An electrical cabinet on a welding machine, 600 mm wide and 800 mm high, needs a door that keeps flux dust out. Closed, the door's edge stands 3.5 mm in front of the body's. Door and body each have a flat steel frame, 20 mm wide and 3 mm thick, welded in flush with that edge, and a foam seal is squeezed between the two frames. Two hinges sit on the left side, 280 mm above and below mid-height; each has one tapping screw of 4.2 mm in the door, 12 mm in front of the body's edge. Two M6 screws close the door, 265 mm right of the middle and 310 mm above and below it. Separate 2 mm sheets close the door's top and bottom. It may stand out 30 mm at most. Forty a year.

A flat sheet of this size would bow between its two closing screws and let the seal gape. Folding both long edges back by 21.5 mm stiffens it over its height. The folds also give the hinges a side face to screw to: their screws land 8.5 mm from the edge, in 3.3 mm pilot holes.

With the 3.5 mm gap the door's face stands 25 mm in front of the body, inside the limit. The sheet is 796 mm high, so the two end sheets bring it to the cabinet's 800 mm.

Only two edges are folded. Folding all four would need corner notches and closed corners; with the ends as separate strips the door is one blank with two bends.

DC01 in 2 mm folds to a small radius, takes paint well and holds a tapping screw. All holes are cut with the blank, including the two of 6.6 mm for the closing screws.

The model, in FreeCAD:

```python
"""Cabinet door. z = 0 is the edge toward the body."""

import FreeCAD as App
import Part
from FreeCAD import Vector

LEFT = Vector(-1, 0, 0)
UP = Vector(0, 0, 1)
BOTH = (-1, 1)
CLEAR = {3: 3.4, 4: 4.5, 5: 5.5, 6: 6.6, 8: 9, 10: 11, 12: 13.5, 16: 17.5}
LID_GAP = 3.5
CABINET_W = 600
CABINET_H = 800
CABINET_D = 220
CABINET_T = 2
DOOR_D = 25
DOOR_Z = CABINET_D + LID_GAP
HINGE_Y = 280
HINGE_SCREWS = 24
DOOR_SCREW = (265, 310)


def level(points, z):
    return [(x, y, z) for x, y in points]


def holes(d, points, depth, face=UP):
    """Holes from points on a face, to a flat floor or right through."""
    return [Part.makeCylinder(d / 2, depth, Vector(*p), face * -1) for p in points]


def block(x, y, z, r):
    """A block from -x to x, -y to y and 0 to z, with its two long top edges rounded to r."""
    box = Part.makeBox(2 * x, 2 * y, z, Vector(-x, -y, 0))
    corners = [e for e in box.Edges
               if abs(abs(e.CenterOfMass.x) - x) < 0.01 and abs(e.CenterOfMass.z - z) < 0.01]
    return box.makeFillet(r, corners)


HINGE_HOLES = [(-CABINET_W / 2, s * HINGE_Y, CABINET_D + k * HINGE_SCREWS / 2) for s in BOTH for k in BOTH]
DOOR_SCREWS = [(DOOR_SCREW[0], s * DOOR_SCREW[1]) for s in BOTH]
HINGE_PILOT = 3.3
DOOR_FACE = CABINET_D + DOOR_D
DOOR_EDGE = DOOR_FACE - DOOR_Z

x, t = CABINET_W / 2, CABINET_T
y = CABINET_H / 2 - t
part = block(x, y, DOOR_EDGE, 2 * t).cut(block(x - t, y, DOOR_EDGE - t, t))
part = part.cut(holes(CLEAR[6], level(DOOR_SCREWS, DOOR_EDGE), t))
part = part.cut(holes(HINGE_PILOT, [(u, v, w - DOOR_Z) for u, v, w in HINGE_HOLES[1::2]], t, LEFT))

result = part
Part.show(result)
```
